This block carries the whole right leg of a walking exoskeleton. It slides on two bars to set hip width, and holds the pivot on which the leg swings out.

Coordinates in mm: x outboard from the wearer's middle, y back and z up from the hip axis, at the narrowest setting.

- Bars: 17.98 diameter along x, at y 154, z 66 and 122. The lower ends at x 166. Travel is 48.5 outward.
- The upper bar has a rear flat for locking, x 121 to 179.5. The lower has a rear slot, 4.1 wide, starting at x 110, that limits travel.
- Leg bracket: a plate from y 120 to 136, with a 32 diameter hub reaching y 148. Its 20 mm pin runs along y at x 184, z 78, and ends at y 183.75.
- An 8 mm stop pin enters the bracket's slot, 36 from the pivot, at x 148.5, z 84.
- A spring-loaded 6 mm pin drops into the bracket's rim from above, at x 184, y 128.
- A cover is screwed on from below at x 122 and 172, y 143.
- Load: 100 N m about x.
- 80 a year.

Two bar bores, a pivot across them and several threads must keep their places to each other, so I mill one block of 7075-T6. The main body is 112 × 34 × 90 mm.

The upper bar guides: two 15 mm bushes stand 62 mm apart on centres. The lower bar has one bush and only stops rotation. Over the 56 mm between bars, 100 N m is 1.8 kN, or 7 MPa on a bush. Elsewhere the bores clear the bars.

The pivot's bushes need spread along y. A 34 mm boss carries the block back to y 182 and puts them 22.5 mm apart. That gives 4.4 kN each, 22 MPa on 20 × 10 mm. A 33 mm recess in front admits the bracket's hub.

A boss behind the upper bar lengthens the M8 clamp thread, and an M4 screw enters the lower bar's slot. A small block projects over the bracket for the M10 × 1 spring pin. The stop pin's press bore is 26 mm deep. A 26 mm square pocket between the bars saves weight.

CAD program (build123d, mm):

```python
"""Hip slide right. Drawn with x outboard, as in the brief, then mirrored: in the result outboard is -x."""

import math
from functools import cache
from build123d import *

CUT = Mode.SUBTRACT
HIP_X = 208
HIP_WIDTHS = (358, 455)
PITCH = {3: 0.5, 4: 0.7, 5: 0.8, 6: 1, 8: 1.25, 10: 1.5}
PRESS = 0.03
LEAD_IN = 0.5
BAR_D = 18
BAR_HALF = 166
BAR_Y = 154
BAR_Z = (66, 122)
SLIDE_X, SLIDE_Y, SLIDE_Z = (92, 204), (137, 171), (52, 142)
SLIDE_BUSH = 20
SLIDE_BUSHES = [(SLIDE_X[0], BAR_Z[0]), (154, BAR_Z[1]), (SLIDE_X[0], BAR_Z[1])]
SLIDE_CLAMP, CLAMP_BOSS, SLIDE_KEY_X = (126, BAR_Z[1]), 6, 112
PIVOT_X = 184
PIVOT_Z = 78
BRACKET_Y = (120, 136)
ABDUCTION_STOP_R = 36
ABDUCTION_STOP_AT = 170
SLIDE_BUSH_LENGTH = 15
LOCK_THREAD = 15
HIP_COVER_SCREWS = [(x, 143) for x in (122, 172)]
ABDUCTION_HUB, ABDUCTION_BUSH, ABDUCTION_BOSS = (32, 148), (23, 30, 1.5, 11.5), 182  # the bracket's hub (across, end) reaches into the slide; ISO 3547 bush: outside, flange, its thickness, length; the slide's rear boss
CLAMP_PLATE = 3
HEAD_HALF, THIGH_PAD = 17, 5
THIGH_LINE = [(-186, -4), (-186, -84, 52), (-118, -117, 45), (-76, -102, 25), (-64, -38, 25), (-19, -29, 16), (-19, 52, 40), (-84, 84, 70), (-170, 74, 55), (-192, 20, 70)]


def plane(axis, level=0.0):
    """The sketch plane across an axis: (y, z) across x, (x, z) across y, (x, y) across z."""
    return {"x": Plane.YZ.offset(level), "y": Plane.XZ.offset(-level), "z": Plane.XY.offset(level)}[axis]


def unit(axis):
    """The direction of "x", "-y" and so on."""
    return Vector(*(float(name == axis[-1]) for name in "xyz")) * (-1 if axis[0] == "-" else 1)


def turned(point, degrees):
    c, s = math.cos(math.radians(degrees)), math.sin(math.radians(degrees))
    return (point[0] * c - point[1] * s, point[0] * s + point[1] * c, *point[2:])


def legs_of(corners, closed=False):
    """The straights and arcs of a line through corners (u, v, radius): each as start, heading, length and signed radius (0 if straight)."""
    points, legs = [Vector(*c[:2]) for c in corners], []
    count, start = len(points), points[0]
    for k in range(0 if closed else 1, count + closed):
        here, before, after = points[k % count], points[k - 1], points[(k + 1) % count]
        heading, radius = (here - before).normalized(), sum(corners[k % count][2:])
        angle = math.atan2(heading.cross(after - here).Z, heading.dot(after - here))
        setback = radius * math.tan(abs(angle) / 2)
        if k:
            straight = (here - start).dot(heading) - setback
            assert straight > -1e-6, f"no room for the radius at {corners[k % count]}"
            legs += [(start, heading, straight, 0)] * (straight > 1e-6)
            legs += [(here - heading * setback, heading, radius * abs(angle), math.copysign(radius, angle))] * (radius > 0)
        start = here + (after - here).normalized() * setback
    return legs


def along(legs, distance):
    """The point and heading at a distance along such a line."""
    for k, (start, heading, length, radius) in enumerate(legs):
        if distance <= length or k == len(legs) - 1:
            if not radius:
                return start + heading * distance, heading
            left, angle = Vector(-heading.Y, heading.X), distance / radius
            return start + (heading * math.sin(angle) + left * (1 - math.cos(angle))) * radius, heading * math.cos(angle) + left * math.sin(angle)
        distance -= length


def outline(corners):
    """A sketch through corners (u, v) or (u, v, radius)."""
    edges = []
    for leg in legs_of(corners, closed=True):
        a, b, c = (along([leg], leg[2] * share)[0] for share in (0, 0.5, 1))
        edges.append(Edge.make_three_point_arc(a, b, c) if leg[3] else Edge.make_line(a, c))
    return Face(Wire(edges))


def rect(u0, u1, v0, v1, radius=0):
    return outline([(u0, v0, radius), (u1, v0, radius), (u1, v1, radius), (u0, v1, radius)])


def disc(d, at=(0, 0)):
    return Pos(*at) * Face(Wire.make_circle(d / 2))


def pad(axis, start, end, sketch, mode=Mode.ADD):
    """Extrudes a sketch along an axis, from one level to another."""
    return extrude(plane(axis, min(start, end)) * sketch, abs(end - start), dir=unit(axis), mode=mode)


def holes(axis, start, end, d, spots=((0, 0),), mode=CUT):
    extrude([plane(axis, min(start, end)) * disc(d, spot) for spot in spots], abs(end - start), dir=unit(axis), mode=mode)


def bosses(axis, start, end, d, spots=((0, 0),)):
    holes(axis, start, end, d, spots, Mode.ADD)


def lead_in(axis, level, d, spots=((0, 0),), size=LEAD_IN):
    """Chamfers the mouths of holes that open along an axis."""
    with Locations(*[Plane(plane(axis[-1], level).from_local_coords(spot), z_dir=unit(axis)) for spot in spots]):
        Cone(d / 2 - 0.2, d / 2 + size, size + 0.2, align=(Align.CENTER, Align.CENTER, Align.MAX), mode=CUT)


def seats(axis, mouth, end, d, spots=((0, 0),), size=LEAD_IN):
    """Bores with a lead-in at the mouth."""
    holes(axis, mouth, end, d, spots)
    lead_in("-" * (mouth < end) + axis, mouth, d, spots, size)


def tapped(axis, mouth, end, size, spots=((0, 0),)):
    """Blind threads, with the tap drill three pitches deeper."""
    holes(axis, mouth, end, size, spots)
    holes(axis, end, end + math.copysign(3 * PITCH[size], end - mouth), size - PITCH[size], spots)


class Band:
    """A strip, cut flat, that follows a line round an axis. edges: (share of the line, low edge, high edge); lift: how far it lies to the line's left."""

    def __init__(self, axis, corners, thickness, edges, lift=0):
        self.axis, self.thickness = axis, thickness
        self.legs = [(p + Vector(-h.Y, h.X) * lift, h, n * (1 - lift / r) if r else n, r and r - lift) for p, h, n, r in legs_of(corners)]
        self.length = sum(leg[2] for leg in self.legs)
        self.keys = [(share * self.length, low, high) for share, low, high in edges]
        self.start, self.end = self.keys[0][0], self.keys[-1][0]

    def edges(self, distance):
        """Both edges, on curves that pass through the given places without overshooting."""
        rates = [[(v - u) / (b[0] - a[0]) for u, v in zip(a[1:], b[1:])] for a, b in zip(self.keys, self.keys[1:])]
        slopes = [rates[0], *([2 * p * q / (p + q) if p * q > 0 else 0 for p, q in zip(a, b)] for a, b in zip(rates, rates[1:])), rates[-1]]
        k = sum(key[0] < distance for key in self.keys[1:-1])
        step = self.keys[k + 1][0] - self.keys[k][0]
        t = (distance - self.keys[k][0]) / step
        return [(1 - t) ** 2 * ((1 + 2 * t) * a + t * step * p) + t * t * ((3 - 2 * t) * b + (t - 1) * step * q) for a, b, p, q in zip(self.keys[k][1:], self.keys[k + 1][1:], slopes[k], slopes[k + 1])]

    def frame(self, distance, level):
        """The plane of the strip's middle there: x along the line, z to its left."""
        point, heading = along(self.legs, distance)
        flat = plane(self.axis)
        return Plane(plane(self.axis, level).from_local_coords(point), flat.from_local_coords(heading), flat.from_local_coords(Vector(-heading.Y, heading.X)))

    def rails(self):
        """The strip's four long edges."""
        tightest = min(abs(leg[3]) for leg in self.legs if leg[3])
        count, sections = math.ceil((self.end - self.start) / min(3.5, 0.7 * math.sqrt(tightest))), []
        for k in range(count + 1):
            distance = self.start + (self.end - self.start) * k / count
            low, high = (self.frame(distance, level) for level in self.edges(distance))
            half = low.z_dir * self.thickness / 2
            sections.append([low.origin - half, low.origin + half, high.origin + half, high.origin - half])
        return [Edge.make_spline(list(points), parameters=list(range(count + 1))) for points in zip(*sections)]


def wrapped(corners, count, gap):
    """A line that goes round once, and then over its first corners again, a gap further out."""
    again = []
    for before, here, after in zip(corners, corners[1:count + 1], corners[2:]):
        a, b = (Vector(q[1] - p[1], p[0] - q[0]).normalized() for p, q in ((before, here), (here, after)))
        out = Vector(*here[:2]) + (a + b) * gap / (1 + a.dot(b))
        again.append((out.X, out.Y, here[2] + gap))
    return [*corners, *again[:-1], again[-1][:2]]


THIGH_WRAP = wrapped(THIGH_LINE, 4, 6)
THIGH_STRAP = Band("z", THIGH_WRAP, 4, [(0, -228, -174), (0.18, -220, -166), (0.265, -200, -144), (0.345, -166, -82), (0.385, -166, -82), (0.46, -184, -128), (0.68, -228, -174), (0.8, -224, -170)])  # runs unbroken under its clamp plate


def width_travel():
    inset = HEAD_HALF + THIGH_STRAP.thickness + CLAMP_PLATE + THIGH_PAD
    return [width / 2 + inset - HIP_X for width in HIP_WIDTHS]


def abduction_stop(abduction=0):
    """The stop pin's place on the slide, or against the bracket at an angle."""
    x, z = turned((ABDUCTION_STOP_R, 0), ABDUCTION_STOP_AT - abduction)
    return PIVOT_X + x, PIVOT_Z + z


@cache
def make_hip_slide_left():
    (x0, x1), (y0, y1), (z0, z1) = SLIDE_X, SLIDE_Y, SLIDE_Z
    pivot, floor = [(PIVOT_X, PIVOT_Z)], ABDUCTION_HUB[1] + ABDUCTION_BUSH[2]
    with BuildPart() as slide:
        pad("y", y0, y1, outline([(x0, z0), (x1, z0, 14), (x1, z1, 4), (PIVOT_X - 16, z1), (PIVOT_X - 24, z1 - 6, 10), (x0, z1 - 6)]))
        pad("y", BRACKET_Y[0] - 1, y0, rect(PIVOT_X - 10, PIVOT_X + 10, z1 - LOCK_THREAD, z1))  # carries the lock pin
        bosses("y", y1, y1 + CLAMP_BOSS, 16, [SLIDE_CLAMP])
        bosses("y", y1, ABDUCTION_BOSS, ABDUCTION_HUB[0] + 2, pivot)
        for (x, z), end in zip(SLIDE_BUSHES, (BAR_HALF - width_travel()[0] + 0.5, x1)):
            holes("x", x0, end, BAR_D + 0.5, [(BAR_Y, z)])
            seats("x", x0, x + SLIDE_BUSH_LENGTH, SLIDE_BUSH, [(BAR_Y, z)])
        pad("y", y0 + 4, y1, rect(112, 138, 81, 107, 9), CUT)  # saves weight
        holes("z", z1 - LOCK_THREAD, z1, 10, [(PIVOT_X, sum(BRACKET_Y) / 2)])
        holes("y", BAR_Y, y1 + CLAMP_BOSS, 8, [SLIDE_CLAMP])
        holes("y", BAR_Y, y1, 4, [(SLIDE_KEY_X, BAR_Z[0])])
        seats("y", y0, floor, ABDUCTION_HUB[0] + 1, pivot)
        seats("y", floor, ABDUCTION_BOSS, ABDUCTION_BUSH[0], pivot)
        lead_in("y", ABDUCTION_BOSS, ABDUCTION_BUSH[0], pivot)
        seats("y", y0, y0 + 26, 8 - PRESS, [abduction_stop()])
        tapped("z", z0, z0 + 7, 3, HIP_COVER_SCREWS)
    return slide.part


def point(frame, *at):
    return [round(v, 4) for v in (frame * Pos(*at)).position]


piece = make_hip_slide_left()

with BuildPart() as part:
    add(piece)
    mirror(about=Plane.YZ, mode=Mode.REPLACE)

result = part.part
```
